Two of these members run along the bottom of a pipe-welding frame and tie its two end plates together, 804 mm apart. Both ends are welded to the plates.

Take the inner face of the wheel end plate as datum. A steel pad, 140 x 40 x 10 mm, is welded under the member, centred 73 mm from the datum, with its upper face 148 mm above the floor. It carries a pillow block for the axle on two M10 bolts, 20.5 and 125.5 mm from the datum. Their ends stand 4.8 mm above the pad.

With pipes in the clamps, the wheel end plate puts up to 0.7 kN on each member, 78 mm outside the axle. The thrust that joins the pipes does not pass through here. The frame is dragged over rough ground and stands in rain and mud. Quantity: 800 a year.

Weight on a short overhang is the main load: 700 N · 78 mm = 55 N·m. A 35 mm square tube with a 2 mm wall copes easily. Even with a bolt hole cut out of its lower wall, and without counting the pad, its section modulus is about 2,000 mm³, so the stress is 55,000/2,000 = 28 N/mm². S235 is enough and welds well. The flat underside also gives the pad a firm seat.

The tube is sawn square to 804 mm, drilled, and powder-coated once the frame is welded.

The M10 bolts pass right through the pad, so the lower wall has two 11 mm holes in which their ends stand free. The upper wall stays whole.

Plates and bolts close the tube. A 3 mm hole in the middle of the underside lets it breathe and drain.

CAD program (CadQuery, mm):

```python
"""Rail. Its origin is in the middle of the tube; z runs along it to the wheel end plate, whose inner face is at z = 402, and -y is down."""

import cadquery as cq

SPAN = 804  # between the end plates
SIDES = (-1, 1)  # from the axle: away from the wheel end plate, toward it
CLEAR = {6: 6.6, 8: 9, 10: 11, 12: 13}
RAIL = 35
RAIL_R = 3
RAIL_WALL = 2
VENT_D = 3  # under each tube that is welded shut
AXLE_X = 329
BLOCK_BOLTS = 105
BLOCK_BOLT_X = [AXLE_X + end * BLOCK_BOLTS / 2 for end in SIDES]

bore = (
    cq.Workplane("XY")
    .box(RAIL - 2 * RAIL_WALL, RAIL - 2 * RAIL_WALL, SPAN)
    .edges("|Z")
    .fillet(RAIL_R - RAIL_WALL)
)

rail = (
    cq.Workplane("XY")
    .box(RAIL, RAIL, SPAN)
    .edges("|Z")
    .fillet(RAIL_R)
    .cut(bore)
    .copyWorkplane(cq.Workplane("XZ", origin=(0, -RAIL / 2, 0)))
    .pushPoints([(0, 0)])
    .hole(VENT_D, 2 * RAIL_WALL)
    .pushPoints([(0, x) for x in BLOCK_BOLT_X])
    .hole(CLEAR[10], 2 * RAIL_WALL)  # the pillow block's bolts end in the tube
)

result = rail
```
